Please design the driven axle of a 55 kg wheeled wall printer. It joins two wheels and turns in two bearings.

Positions run from the front hub's outer face:
- front hub, bore 15: 0 to 14
- 6002 bearings, bore 15: 41 to 50 and 527 to 536
- clamping collars, bore 15: 55 to 68 and 509 to 522
- spacers, bore 15.1: 14 to 41, 50 to 55, 522 to 527 and 536 to 563
- belt pulley HTD 5M, 40 teeth, bore 15: 80.5 to 102.5, with its belt centred at 96
- rear hub, bore 15: 563 to 577

Parallel keys 5 × 5 drive the hubs (10 long, centred at 8.5 and 568.5) and the pulley (18 long, centred at 91.5). An M6 × 20 screw on the axis draws a 6 mm cap against each hub; it must clamp the hub, not the axle.

One wheel may carry 350 N, 18 mm in from its hub's outer face. Torque peaks at 4 N m. Indoor dust; 200 a year.

Every neighbour fits over 15 mm and the collars serve as shoulders, through the spacers, so the axle needs no steps. I saw it from bright C45 bar and grind it centreless to h6, so that bearings and hubs slide on from the ends.

The wheel bends the axle most at the bearing: 350 N × 27.5 mm = 9.6 N m, or 29 MPa in a plain 15 mm shaft. The belt bends it at the pulley: 4 N m on a pitch radius of 31.8 mm takes 126 N, and with pretension the belt pulls at about 1.5 times that, 190 N. It runs 50.5 mm from the bearing, so it adds at most 190 N × 50.5 mm = 9.6 N m. Even if both bend the axle the same way, the pulley's keyway sees no more than 19.2 N m, or about 76 MPa. Torque adds about 6 MPa of shear. C45 carries both easily, so the bores set the diameter, not strength.

The axle is 575 mm long and ends 1 mm inside each hub face. The caps therefore press on the hubs. Each end is tapped M6, 15 mm deep, for the 14 mm that the screw reaches beyond its cap.

Three keyways, 5 mm wide and 3 mm deep, lie in one line, so they can be milled without turning the bar. Both ends have a 0.4 mm chamfer to lead the bearings on.

The part in CadQuery (millimetres):

```python
"""Axle, along y from its front end, which lies at position 1 in the brief."""

import cadquery as cq

UP = (0, 0, 1)
FRONT = (0, -1, 0)
BACK = (0, 1, 0)
PITCH = {3: 0.5, 4: 0.7, 5: 0.8, 6: 1, 8: 1.25}
CORE = {3: 2.5, 4: 3.3, 5: 4.2, 6: 5, 8: 6.8}
KEY_W = 5
KEY_SEAT = 3
LEAD_IN = 0.4
BASE_D = 575
AXLE_D = 15
HUB_WEB = -13
WHEEL_KEY, PULLEY_KEY, PULLEY_KEY_Y = 10, 18, 90.5


def tap(body, plane, d, depth):
    """A blind thread, and the core hole that runs on under it."""
    return (
        body.copyWorkplane(cq.Workplane(plane))
        .pushPoints([(0, 0)])
        .cboreHole(CORE[d], d, depth, depth + round(3 * PITCH[d], 1))
    )


AXLE_ENDS = [cq.Plane((0, 0, 0), UP, FRONT), cq.Plane((0, BASE_D, 0), UP, BACK)]
KEY_FLOOR = AXLE_D / 2 - KEY_SEAT
WHEEL_KEY_YS = (-HUB_WEB - WHEEL_KEY / 2 - 0.5, BASE_D + HUB_WEB + WHEEL_KEY / 2 + 0.5)
KEYWAYS = [(WHEEL_KEY_YS[0], WHEEL_KEY), (PULLEY_KEY_Y, PULLEY_KEY), (WHEEL_KEY_YS[1], WHEEL_KEY)]


def make_axle():
    axle = (
        cq.Workplane(AXLE_ENDS[0])
        .circle(AXLE_D / 2)
        .extrude(-BASE_D)
        .edges("%CIRCLE")
        .chamfer(LEAD_IN)
    )
    for y, length in KEYWAYS:
        keyway = (
            cq.Workplane("XY", origin=(0, y, KEY_FLOOR))
            .slot2D(length, KEY_W, 90)
            .extrude(KEY_SEAT)
        )
        axle = axle.cut(keyway)
    for end in AXLE_ENDS:
        axle = tap(axle, end, 6, 15)
    return axle


result = make_axle()
```
